The last axis of a hollow-wrist welding robot needs an output piece that carries a 12 kg tool, turns at 700°/s with up to 36 N m, and lets a torch cable through a 50 mm bore. The tool side is fixed: a 62 mm pilot 4 mm high, with eight M4 threads and a 4 mm pin hole on a 56 mm circle; measured back from that face, a seal for a 75 mm shaft, 90 mm outside, lies from 9.5 to 17.5 mm in a cover whose front is at 9.5 mm and whose rim has a drilled spot that is in line with the pin hole at zero, a crossed roller bearing of 70 mm bore from 19 to 32 mm, then a ring gear of 55 mm bore with eight M3 screws on a 61.5 mm circle, and a seal for a 55 mm shaft from 65 to 70 mm. Spatter and dust reach the front, grease fills the inside, and 4,000 are made a year.

All these fits share one axis, so the piece is a single turning in C45, stepped down toward the back: 96, 75, 70 and 55 mm. It is 69.3 mm long with a 50 mm bore.

The 75 mm step is both the seal's track and the shoulder for the bearing. The bearing seat is 12.9 mm long under a 13 mm ring, so the ring gear clamps the ring itself and leaves no play. Its eight M3 screws each pass 36 / 0.03075 / 8 = 146 N at peak torque, which friction holds.

Behind the tool face a 96 mm disc covers the 90 mm seal and runs 1 mm off the cover, to keep spatter from the lip. The tail is 2.5 mm thick, as it only centres the ring gear and carries a seal.

The seal tracks are induction hardened and ground, and the bearing seat is ground. A drilled spot on the rim marks zero.

The part in build123d (millimetres):

```python
"""Tool flange. It lies along z, with the tool face at z = 100 and the tail toward -z."""

import math
from collections import namedtuple
from build123d import *

FLANGE_FACE = 100
LEAD_IN = 0.5
PLAY = 0.04
NIP = 0.1  # how far a clamped bearing ring stands out of its seat
THREAD_PITCH = {3: 0.5, 4: 0.7, 5: 0.8, 6: 1, 8: 1.25, 10: 1.5, 12: 1.75, 16: 2, 25: 1.5}


def polar(radius, angle, at=(0, 0)):
    return (at[0] + radius * math.cos(math.radians(angle)), at[1] + radius * math.sin(math.radians(angle)))


def ring(circle, count, start=0, at=(0, 0)):
    """Places evenly spaced on a circle of that diameter."""
    return [polar(circle / 2, start + k * 360 / count, at) for k in range(count)]


PASSAGE = 50
WRIST_FRONT = 81
RING_GEAR_SCREWS = ring(61.5, 8)
TWIST_BEARING_SEAT = 68
TAIL_SEAL = (30, 35)
TOOL_PILOT, TOOL_SCREWS, TOOL_DOWEL = 62, ring(56, 8, 22.5), (0, 28)
PLANES = {"X": Plane.YZ, "Y": Plane.XZ, "Z": Plane.XY}


def spot(axis, level, at=(0, 0)):
    return Vector(*{"X": (level, at[0], at[1]), "Y": (at[0], level, at[1]), "Z": (at[0], at[1], level)}[axis])


def plane(axis, level):
    return Plane(spot(axis, level), PLANES[axis].x_dir, PLANES[axis].z_dir)


def sign(side):
    return 1 if side[0] == "+" else -1


def facing(side, level, at=(0, 0), turn=0):
    """A place whose z looks toward that side, such as "-Y"."""
    return Plane(spot(side[1], level, at), PLANES[side[1]].x_dir, spot(side[1], sign(side))).location * Rot(0, 0, turn)


def arcs(chain):
    """Start, middle and end of each arc of an outline."""
    normals = [math.degrees(math.atan2(b[1] - a[1], b[0] - a[0]) - math.acos((a[2] - b[2]) / math.dist(a[:2], b[:2]))) for a, b in zip(chain, [*chain[1:], chain[0]])]
    out = []
    for (u, v, r), start, end in zip(chain, [normals[-1], *normals], normals):
        sweep = (end - start) % 360 if r > 0 else -((start - end) % 360)
        out.append([polar(r, start + sweep * k / 2, (u, v)) for k in range(3)])
    return out


def outline(chain):
    if len(chain) == 1:
        return Face(Wire.make_circle(chain[0][2], Plane((*chain[0][:2], 0))))
    bows = arcs(chain)
    return Face(Wire([edge for bow, following in zip(bows, [*bows[1:], bows[0]]) for edge in (Edge.make_three_point_arc(*bow), Edge.make_line(bow[2], following[0]))]))


def polygon(points):
    return Face(Wire.make_polygon(points))


def extruded(axis, shape, start, end):
    face = outline(shape) if isinstance(shape, list) else shape
    return Solid.extrude(plane(axis, start) * face, spot(axis, end - start))


def revolved(axis, profile, places):
    solid = Solid.revolve(Plane.XZ * (polygon(profile) if isinstance(profile, list) else profile), 360, Axis.Z)
    return [solid.moved(facing("+" + axis, 0, at, 7)) for at in places]


def turned(axis, profile, places=((0, 0),), mode=Mode.ADD):
    """A profile of (radius, level), or a face in those terms, revolved about the axis at each place."""
    return add(revolved(axis, profile, places), mode=mode)


def steps(start, *lengths, bore=0):
    """The profile of a shaft from a level on, through steps of (diameter, level at which it ends)."""
    points, level = [(bore / 2, start)], start
    for d, end in lengths:
        points += [(d / 2, level), (d / 2, end)]
        level = end
    return [*points, (bore / 2, level)]


def broken(profile, size=LEAD_IN):
    """A turned profile with its outside corners chamfered."""
    area = sum(a[0] * b[1] - a[1] * b[0] for a, b in zip(profile, [*profile[1:], profile[0]]))
    out = []
    for before, here, after in zip([profile[-1], *profile], profile, [*profile[1:], profile[0]]):
        back, on = Vector(*before) - Vector(*here), Vector(*after) - Vector(*here)
        if here[0] > 0 and on.cross(back).Z * area > 0 and min(back.length, on.length) > 2 * size:
            out += [tuple(Vector(*here) + way.normalized() * size)[:2] for way in (back, on)]
        else:
            out.append(here)
    return out


Flat = namedtuple("Flat", "name side chain top floor")
Seat = namedtuple("Seat", "name side at d top floor cored fit", defaults=(0, False))
Drilled = namedtuple("Drilled", "name side places d top floor kind", defaults=("drill",))  # kind: drill, flat (counterbore) or ream
Groove = namedtuple("Groove", "name side at inside d top floor corner", defaults=(0,))
Tapped = namedtuple("Tapped", "name side places size top depth spare", defaults=(3,))  # spare: pitches drilled past the thread


def witness(side, at, level):
    """A drilled spot that lines up with its fellow across a joint at 0"""
    return Drilled("zero spot", side, [at], 2, level + sign(side), level - sign(side))


def tap_drill(cut):
    """Diameter and depth of the hole under a thread."""
    return round((cut.size - THREAD_PITCH[cut.size]) * 20) / 20, cut.depth + cut.spare * THREAD_PITCH[cut.size]


def removed(cut):
    """The solids that a machined feature takes away."""
    axis, up = cut.side[1], sign(cut.side)
    point = lambda d: up * d / 2 * math.tan(math.radians(20))
    if isinstance(cut, Flat):
        return [extruded(axis, cut.chain, cut.floor, cut.top)]
    if isinstance(cut, Seat):
        mouth = [(cut.d / 2, cut.top - up * LEAD_IN), (cut.d / 2 + LEAD_IN, cut.top)] if cut.fit else [(cut.d / 2, cut.top)]
        return revolved(axis, [(0, cut.floor), (cut.d / 2, cut.floor), *mouth, (0, cut.top)], [cut.at])
    if isinstance(cut, Groove):
        profile = polygon(steps(cut.floor, (cut.d, cut.top), bore=cut.inside))
        return revolved(axis, profile.fillet_2d(cut.corner, profile.vertices().group_by(Axis.Y)[up < 0]) if cut.corner else profile, [cut.at])
    if isinstance(cut, Drilled):
        return revolved(axis, [(0, cut.floor - (cut.kind != "flat") * point(cut.d)), (cut.d / 2, cut.floor), (cut.d / 2, cut.top), (0, cut.top)], cut.places)
    core, deep = tap_drill(cut)
    profile = steps(cut.top, (cut.size, cut.top - up * cut.depth), (core, cut.top - up * deep))
    return revolved(axis, [*profile[:-1], (0, cut.top - up * deep - point(core))], cut.places)


def machine(cuts):
    """Takes the machined features out of the part in hand, side by side."""
    for side in dict.fromkeys(cut.side for cut in cuts):
        add([solid for cut in cuts if cut.side == side for solid in removed(cut)], mode=Mode.SUBTRACT)


RETAINER_FACE = 90.5
FLANGE_JOURNALS = (55 - PLAY, 70 - 0.01, 75)  # inner seal, bearing and outer seal
FLANGE_PROFILE = broken(steps(TAIL_SEAL[0] + 0.7, *zip(FLANGE_JOURNALS, (TWIST_BEARING_SEAT + NIP, WRIST_FRONT, RETAINER_FACE + 1)), (96, 96), (TOOL_PILOT - PLAY, FLANGE_FACE), bore=PASSAGE))
FLANGE_CUTS = [Tapped("tool screws", "+Z", TOOL_SCREWS, 4, FLANGE_FACE, 8), Drilled("pin hole", "+Z", [TOOL_DOWEL], 4, FLANGE_FACE, FLANGE_FACE - 6, "ream"),
               Tapped("ring gear screws", "-Z", RING_GEAR_SCREWS, 3, TWIST_BEARING_SEAT + NIP, 9), witness("+Y", (0, 94), 48)]
profile = FLANGE_PROFILE
cuts = FLANGE_CUTS

with BuildPart() as part:
    turned("Z", profile)
    machine(cuts)

result = part.part
```
